At the tip of a drone's boom, one part joins boom, motor and landing leg. The datum is the point where the motor's upright axis crosses the boom's.

- Boom: painted tube, 18 mm outside, ending 17 mm inboard. A level 2.1 mm cross hole for pins runs through it 21 mm inboard.
- Motor: flat face 34 mm across, 13 mm up, with four M3 threads on a 25 mm circle at 45 degrees to the boom. Midway between them on the same circle are four 7 mm vents, which run 5.5 mm up to the windings' space. Its shaft and a 7 mm clip stand 2 mm below that face.
- A 5.3 x 12.4 mm plug meets a socket in the boom's end; together they stand out 10 mm. It is fitted from above before the motor. Its leads rise into the motor 12.5 mm outboard.
- Leg: a fork 16.2 mm wide turns on a 5 mm bush, 26 mm inboard and 14 mm down.
- Thrust is 16 N upward. A landing on one leg pushes the bush up with 43 N.
- Rain must run out.
- 400 a year.

A sleeve, a round motor pad, a leg lug and a plug chamber in one piece make an awkward shape to machine, so I print it in ASA. It stands on the sleeve's end, so the layers run round the boom and through the lug.

The sleeve overlaps the boom by 21 mm with a 2.1 mm wall. It is bonded, and a cross hole through both walls takes 2 mm pins as a second hold. At the pins, thrust gives 16 N x 21 mm, about 0.5 MPa.

The pad is 34 mm across. The motor's screws come from below through 3.6 mm of plastic, in reliefs open to the outside for the key. A 9 mm recess clears the shaft's clip.

The plug's chamber is 7.6 mm wide and open at the top, so the plug drops in before the motor covers it. A 3 mm hole drains it. A plain pad would shut the motor's two side vents from below, and rain would stand in them 5.5 mm deep. So a 5 mm hole runs straight down through it under each, 12.5 mm to either side of the motor's axis, and leaves 2 mm of pad outside it. The lug is 15.8 mm wide, and 43 N over the bush presses it with about 0.5 MPa.

The part in build123d (millimetres):

```python
"""Motor mount."""

import math
from build123d import *

def sin(degrees):
    return math.sin(math.radians(degrees))


def cos(degrees):
    return math.cos(math.radians(degrees))


def round_about(radius, angles):
    return [(radius * cos(a), radius * sin(a)) for a in angles]


CLEAR_M3 = 3.4
BOOM_D = 18
BOOM_END = -17
BOOM_SEAT = BOOM_D + 0.3  # passes the painted tube
SLEEVE_D, SLEEVE_START, SLEEVE_NOSE, MOUNT_D, MOUNT_TOP, MOUNT_SEAT = 22.5, -38, 14, 34, 13, 9.4
MOUNT_PIN_Y = -21
MOUNT_PIN_D = 2
BUNG_T = 8
MOTOR_SOCKET_LENGTH = 10
MOTOR_PLUG_LENGTH = 8
MOTOR_PLUG_Y = BOOM_END - BUNG_T + MOTOR_SOCKET_LENGTH
PLUG_ROOM_W, PLUG_ROOM = 7.6, [(BOOM_END, -7), (2, -7), (11.5, 3), (15.2, 10.5), (15.2, MOUNT_TOP), (-15, MOUNT_TOP), (-15, 9), (BOOM_END, 7)]
MOTOR_HOLES = round_about(12.5, (45, 135, 225, 315))  # motor face: 4 x M3 on a 25 mm circle
SIDE_VENTS, VENT_DRAIN_D = round_about(12.5, (0, 180)), 5  # the motor's side vents drain through the pad
HINGE_Y, HINGE_Z, LUG_W, LUG_R = -26, -14, 15.8, 5
HINGE_BUSH_D = 5
BEARING_D = 9
DRAIN_D = 3
CUT = Mode.SUBTRACT


def discs(places, d, plane=Plane.XY):
    with BuildSketch(plane) as sketch:
        with Locations(*places):
            Circle(d / 2)
    return sketch.sketch


def oblong(x0, x1, y0, y1, plane=Plane.XY, radius=0):
    with BuildSketch(plane) as sketch:
        with Locations(((x0 + x1) / 2, (y0 + y1) / 2)):
            RectangleRounded(abs(x1 - x0), abs(y1 - y0), radius) if radius else Rectangle(abs(x1 - x0), abs(y1 - y0))
    return sketch.sketch


def level(z):
    return Plane.XY.offset(z)


def side(y):
    """The plane of x and z at y; it faces -y."""
    return Plane.XZ.offset(-y)


def sleeve_half():
    """Half the plan of the mount's sleeve."""
    with BuildSketch() as sketch:
        Polygon((0, SLEEVE_START), (SLEEVE_D / 2, SLEEVE_START), (SLEEVE_D / 2, SLEEVE_NOSE), (0, SLEEVE_NOSE), align=None)
        fillet(sketch.vertices().sort_by_distance((SLEEVE_D, SLEEVE_NOSE, 0))[0], 7)
    return sketch.sketch


with BuildPart() as part:
    revolve(sleeve_half(), Axis.Y)
    loft([oblong(-9, 9, -24, 9, level(-3), 8.9), oblong(-MOUNT_D / 2, MOUNT_D / 2, -MOUNT_D / 2 - 1, MOUNT_D / 2, level(MOUNT_SEAT), MOUNT_D / 2 - 0.1),
          oblong(-MOUNT_D / 2, MOUNT_D / 2, -MOUNT_D / 2 - 1, MOUNT_D / 2, level(MOUNT_TOP), MOUNT_D / 2 - 0.1)], ruled=True)
    with BuildSketch(Plane.YZ):
        with Locations((HINGE_Y, HINGE_Z)):
            Circle(LUG_R)
            Polygon((-LUG_R, 0), (LUG_R, 0), (LUG_R + 4, 6), (-LUG_R, 6), align=None)
    extrude(amount=LUG_W / 2, both=True)
    extrude(discs([(0, 0)], BOOM_SEAT, side(BOOM_END)), BOOM_END - SLEEVE_START, mode=CUT)
    with BuildSketch(Plane.YZ):  # room for the motor's plug, with a drain
        Polygon(*PLUG_ROOM, align=None)
    extrude(amount=PLUG_ROOM_W / 2, both=True, mode=CUT)
    extrude(discs([(0, MOTOR_PLUG_Y + MOTOR_PLUG_LENGTH)], DRAIN_D), -SLEEVE_D, mode=CUT)
    extrude(discs(SIDE_VENTS, VENT_DRAIN_D, level(MOUNT_TOP)), -SLEEVE_D, mode=CUT)
    extrude(discs([(0, 0)], BEARING_D, level(MOUNT_TOP)), -3, mode=CUT)
    extrude(discs(MOTOR_HOLES, CLEAR_M3), MOUNT_TOP, mode=CUT)
    with BuildSketch(level(MOUNT_SEAT)):  # reliefs for the screws and their washers, open to the outside
        for place, angle in zip(MOTOR_HOLES, (25, 155, 200, 340)):
            SlotCenterPoint(Vector(place) + Vector(*round_about(6, [angle])[0]), place, 7.4)
    extrude(amount=-SLEEVE_D, mode=CUT)
    extrude(discs([(HINGE_Y, HINGE_Z)], HINGE_BUSH_D + 0.1, Plane.YZ), LUG_W, both=True, mode=CUT)
    extrude(discs([(MOUNT_PIN_Y, 0)], MOUNT_PIN_D + 0.05, Plane.YZ), SLEEVE_D, both=True, mode=CUT)

result = part.part
```
